Inside the top of a delivery robot's base wall, a ledge must carry a foam seal 4 mm wide, squeezed to 3 mm under the deck, and hold the deck's M5 screws; each robot has one piece per side, 400 a year. From the robot's middle, x rearward, the piece serves y above 0: the wall's inner face has radius 268.8 and flats at y 248.8 and x 257.8, and the screws stand at (±77, 241) and at radius 246, 20° from x. A push button's barrel, 22 mm across, hangs down at (216, 108). If its three screws carry half the laden tray frame, each takes 125 N.

The seal needs a continuous seat and the screws need firm ground, so the piece is a 9 mm ledge that widens to an ear at each screw. It is laser-cut from 3 mm S235 and welded to the wall with 0.1 mm of fit-up gap.

The ears have drilled 7.1 mm holes for M5 clinch standoffs. These can stand up by the seal's 3 mm, so the deck stops on metal and the foam is squeezed by the same amount everywhere.

The rear screw is farthest from the wall: 125 N × 22.8 mm on a section of 18 × 3 mm gives 106 MPa, even if the ledge beside it carries nothing. That ear is kept to a 9 mm radius and clears the button's barrel by 8 mm. The side ears are 36 mm wide. Turned over, the same flat piece fits the other side.

The model, in CadQuery:

```python
"""Deck flange. The right half of the ledge that carries the deck's seal; turned over, it serves on the left."""

import math
import cadquery as cq

PLAN_R = 270
HALF_WIDTH = 250
REAR_X = 259
CREASE_R = 3
CREASE_LEG = 7  # straight between a crease and a rolled arc
SKIN_T = 1.2
FIT_UP = 0.1  # gap round a plate that is welded into a rolled piece
LUG_T = 3
LUG_R = 246
LUG_ANGLES = (20, 62, 118, 160)  # from the rear, on each side
FLANGE_W, SIDE_EAR, REAR_EAR = 9, 36, 18  # the ledge inside the shell's top
DECK_SCREW_X, DECK_SCREW_Y = 77, 241
STANDOFF_D = 7.1  # clinch standoffs M4 and M5
SIDES = (-1, 1)
FAR = 2000


def sin(degrees):
    return math.sin(math.radians(degrees))


def cos(degrees):
    return math.cos(math.radians(degrees))


def grid(pitch, at=(0, 0)):
    """The four corners of a rectangular hole pattern."""
    return [(at[0] + i * pitch[0] / 2, at[1] + j * pitch[1] / 2) for i in SIDES for j in SIDES]


def belt(bends, inset=0.0):
    """Straights and arcs round the bends (x, y, r); r > 0 turns left. inset moves the line to its left."""
    runs = []
    for (x0, y0, r0), (x1, y1, r1) in zip(bends, bends[1:] + bends[:1]):
        heading = math.atan2(y1 - y0, x1 - x0) + math.asin((r0 - r1) / math.hypot(x1 - x0, y1 - y0))
        right_x, right_y = math.sin(heading), -math.cos(heading)
        start = (x0 + right_x * (r0 - inset), y0 + right_y * (r0 - inset))
        end = (x1 + right_x * (r1 - inset), y1 + right_y * (r1 - inset))
        runs.append((start, end))
    line = cq.Workplane("XY").moveTo(*runs[0][0])
    for (_, end), (following, _) in zip(runs, runs[1:] + runs[:1]):
        line = line.lineTo(*end).tangentArcPoint(following, relative=False)
    return line.close()


def plate(bends, inset=0.0):
    """The plate inside a closed line of bends."""
    return belt(bends, inset).extrude(LUG_T / 2, both=True)


def base_plan(inset=0.0):
    """The bends of the base's outline."""
    r, y, x = PLAN_R - inset, HALF_WIDTH - inset - CREASE_R, REAR_X - inset - CREASE_R
    reach = math.hypot(r - CREASE_R, CREASE_LEG)
    side, rear = math.sqrt(reach**2 - y**2), math.sqrt(reach**2 - x**2)
    half = [(x, rear, CREASE_R), (0, 0, r), (side, y, CREASE_R), (-side, y, CREASE_R)]
    return half + [(0, 0, r)] + [(a, -b, q) for a, b, q in reversed(half)]


DECK_SCREWS = grid((2 * DECK_SCREW_X, 2 * DECK_SCREW_Y)) + [(LUG_R * cos(LUG_ANGLES[0]), s * LUG_R * sin(LUG_ANGLES[0])) for s in SIDES]

outline = plate(base_plan(), SKIN_T + FIT_UP)
side_ears = (
    cq.Workplane("XY")
    .pushPoints(DECK_SCREWS[:4])
    .box(SIDE_EAR, 2 * (HALF_WIDTH - DECK_SCREW_Y) + 4, LUG_T)
    .edges("|Z")
    .fillet(6)
)
rear_ear = (  # narrow, beside the button
    cq.Workplane("XY")
    .slot2D(3 * REAR_EAR, REAR_EAR)
    .extrude(LUG_T / 2, both=True)
    .translate((LUG_R + REAR_EAR, 0, 0))
    .rotate((0, 0, 0), (0, 0, 1), LUG_ANGLES[0])
)
standoffs = cq.Workplane("XY").pushPoints(DECK_SCREWS).circle(STANDOFF_D / 2).extrude(LUG_T, both=True)
right_half = cq.Workplane("XY").box(FAR, FAR, 2 * LUG_T, centered=(True, False, True)).translate((0, FIT_UP, 0))

flange = (
    outline.cut(plate(base_plan(SKIN_T + FIT_UP + FLANGE_W)))
    .union(side_ears)
    .union(rear_ear)
    .intersect(outline)
    .cut(standoffs)
    .intersect(right_half)
)

result = flange
```
